- Lies between a motor's body and its two cable outlets, and holds down the rubber grommets that grip the leads.
- Datum: the middle of the body's flat seat, which is 51 mm along the motor and 70 mm across.
- Outlet centres: 9.5 mm back and 20 mm to one side; 9.5 mm forward and 20 mm to the other. Each outlet has a flange 28 mm square and four M3 screws on a 22 mm square, which pass into blind threads in the body.
- Below each outlet is an 18 mm hole in the body with a grommet, whose shoulder is flush at its top. The grommet's neck, 15.8 mm across, stands 3 mm above that. Up to six leads rise through it within a 13 mm circle.
- O-rings, 20 × 1.5, lie in grooves in body and outlet, round each centre.
- The outlets are earthed to the body through this joint.
- IP65, −20 to 100 °C. Number: 3,000 a year.

Both faces seal and both conduct, so the piece must be flat, metallic and free of thick or thin spots. A 3 mm sheet of 5052-H32 does that. It is laser-cut and tumbled, then painted with the contact faces masked.

The outline matches the seat, 51 × 70 mm with 2 mm corners. The two flanges stay inside it, by 1 mm across and 2 mm along.

Each outlet has a 16 mm hole. It clears the grommet's 15.8 mm neck by 0.1 mm all round, and the neck keeps the leads off the cut edge. It is smaller than the 18 mm grommet, whose rim it therefore holds down by 1 mm all round. The O-rings bear on the flat ring outside that hole.

Eight 3.4 mm holes clear the M3 screws. Their inner edges lie 13.9 mm from each outlet's centre, outside the 23 mm O-rings, and the threads below are blind, so water along a screw stays outside the seal.

CAD program (OpenSCAD, mm):

```openscad
// Connector plate. It lies on the body metal to metal. Above and below it an O-ring seals each outlet, inside that outlet's own four screws.

$fn = 96;

PAD_WIDTH = 70;
PAD_FRONT = -141;
PAD_REAR = -192;
PAD_T = 3;
PAD_R = 2;
PAD_MIDDLE = (PAD_FRONT + PAD_REAR) / 2;
PLATE_BORE = 16;
CLEAR_M3 = 3.4;
SIGNAL_AT = [-20, -176];
POWER_AT = [20, -157];
SOCKET_SCREWS = 22;
PAD_SCREWS = [for (at = [SIGNAL_AT, POWER_AT], i = [-1, 1], k = [-1, 1]) at + [i, k] * SOCKET_SCREWS / 2];

module holes(places, d) {
    for (p = places)
        translate([p[1] - PAD_MIDDLE, p[0]])
            circle(d = d);
}

module plate() {
    linear_extrude(PAD_T)
        difference() {
            offset(r = PAD_R)
                square([PAD_FRONT - PAD_REAR - 2 * PAD_R, PAD_WIDTH - 2 * PAD_R], center = true);
            holes(PAD_SCREWS, CLEAR_M3);
            holes([SIGNAL_AT, POWER_AT], PLATE_BORE);
        }
}

plate();
```
